Carries a bench robot's electrics, about 2.5 kg, fitted outside and then set into the base pan. 300 a year.

Datum: plate centre, x right, y rear.

- Pan: M4 posts at x ±258, y -200, 0, 200; their tops stand 6 mm above the pan.
- Power supply: M4 threads underneath at (-195 ±25, 90 ±75); screws may enter 4 mm at most.
- Circuit board: 3.2 mm holes at (-38 ±65, -95 ±45), held clear of the plate.
- Four drivers, centres x 78 and 215, y 95 and -75; M4 holes 56 mm before and behind each.
- M4 holes of relay (-102.5, 65), (-67.5, 115); terminal strip (-15, 54), (-15, 126); fuse strip (-71, 194), (21, 194).
- All but the supply must unscrew from above.
- The plate must conduct between the supply's earthed case and the pan.
- Room: x ±295, y -230 (air slots) to 225 (motors).

A flat sheet is enough: 2.5 kg rests on six posts. It is 540 x 430 mm, inside the frame, behind the air slots and ahead of the motors. Laser cutting makes the outline and every hole in one run, with no tooling.

Galvanised steel needs no paint, so the supply's case earths the plate through its screws, and the plate earths the pan.

The sheet is 2 mm thick, which would hold fewer than three turns of an M4 thread. So the drivers, relay and strips screw into 14 clinch nuts, pressed into 5.4 mm holes from below. The board stands on four pressed M3 standoffs in 4.2 mm holes. Nuts and supply screws all fit in the 6 mm under the plate.

An M4 x 6 screw through 2 mm of plate and a 0.8 mm washer enters the supply by 3.2 mm, inside its 4 mm limit. Only the corner posts take screws; the middle pair just supports.

The part in build123d (millimetres):

```python
"""Mounting plate."""

from build123d import *

CLEAR = {3: 3.4, 4: 4.5, 5: 5.5, 6: 6.6}
STANDOFF_HOLE = {3: 4.2, 4: 7.1}
CLINCH_HOLE = {3: 4.2, 4: 5.4}
TRAY_SIZE = (540, 430)
TRAY_Y = 255
TRAY_T = 2
TRAY_POSTS = [(x, y) for x in (-258, 258) for y in (55, 255, 455)]
TRAY_SCREWS = [(x, y) for x, y in TRAY_POSTS if y != TRAY_Y]
SUPPLY_AT = (-195, 345)
SUPPLY_HOLES = [(x, y) for x in (-25, 25) for y in (-75, 75)]
DRIVER_AT = {"Y1": (78, 350), "Y2": (215, 350), "X": (78, 180), "Z": (215, 180)}
DRIVER_HOLES = [(0, -56), (0, 56)]
BOARD_AT = (-38, 160)
BOARD_HOLES = [(x, y) for x in (-65, 65) for y in (-45, 45)]
RELAY_AT = (-85, 345)
RELAY_HOLES = [(-17.5, -25), (17.5, 25)]
STRIP_AT = (-15, 345)
STRIP_HOLES = [(0, -36), (0, 36)]
FUSES_AT = (-25, 449)
FUSES_HOLES = [(-46, 0), (46, 0)]
UP, DOWN, LEFT, RIGHT, FRONT, REAR = (0, 0, 1), (0, 0, -1), (-1, 0, 0), (1, 0, 0), (0, -1, 0), (0, 1, 0)
CUT = Mode.SUBTRACT
TURNS = {UP: (0, 0, 0), DOWN: (180, 0, 0), RIGHT: (0, 90, 0), LEFT: (0, -90, 0), REAR: (-90, 0, 0), FRONT: (90, 0, 0)}


def on(side, level, spots):
    """Places on the face that looks to that side; a spot is the two other coordinates, in the order x, y, z."""
    axis = [abs(v) for v in side].index(1)
    return [Location((*spot[:axis], level, *spot[axis:]), TURNS[side]) for spot in spots]


def about(centre, spots):
    return [(centre[0] + a, centre[1] + b) for a, b in spots]


def boss(d, z0, z1, places=(Location(),), mode=Mode.ADD):
    with Locations(*[place * Pos(0, 0, (z0 + z1) / 2) for place in places]):
        Cylinder(d / 2, abs(z1 - z0), mode=mode)


def drilled(places, d, depth):
    boss(d, -depth, 0, places, CUT)


TRAY_NUTS = [spot for at, holes in [*[(at, DRIVER_HOLES) for at in DRIVER_AT.values()], (RELAY_AT, RELAY_HOLES), (STRIP_AT, STRIP_HOLES), (FUSES_AT, FUSES_HOLES)] for spot in about(at, holes)]

here = lambda spots: on(UP, 0, about((0, -TRAY_Y), spots))
with BuildPart() as plate:
    with BuildSketch():
        RectangleRounded(*TRAY_SIZE, 5)
    extrude(amount=-TRAY_T)
    drilled(here(TRAY_SCREWS + about(SUPPLY_AT, SUPPLY_HOLES)), CLEAR[4], TRAY_T)
    drilled(here(about(BOARD_AT, BOARD_HOLES)), STANDOFF_HOLE[3], TRAY_T)
    drilled(here(TRAY_NUTS), CLINCH_HOLE[4], TRAY_T)

result = plate.part
```
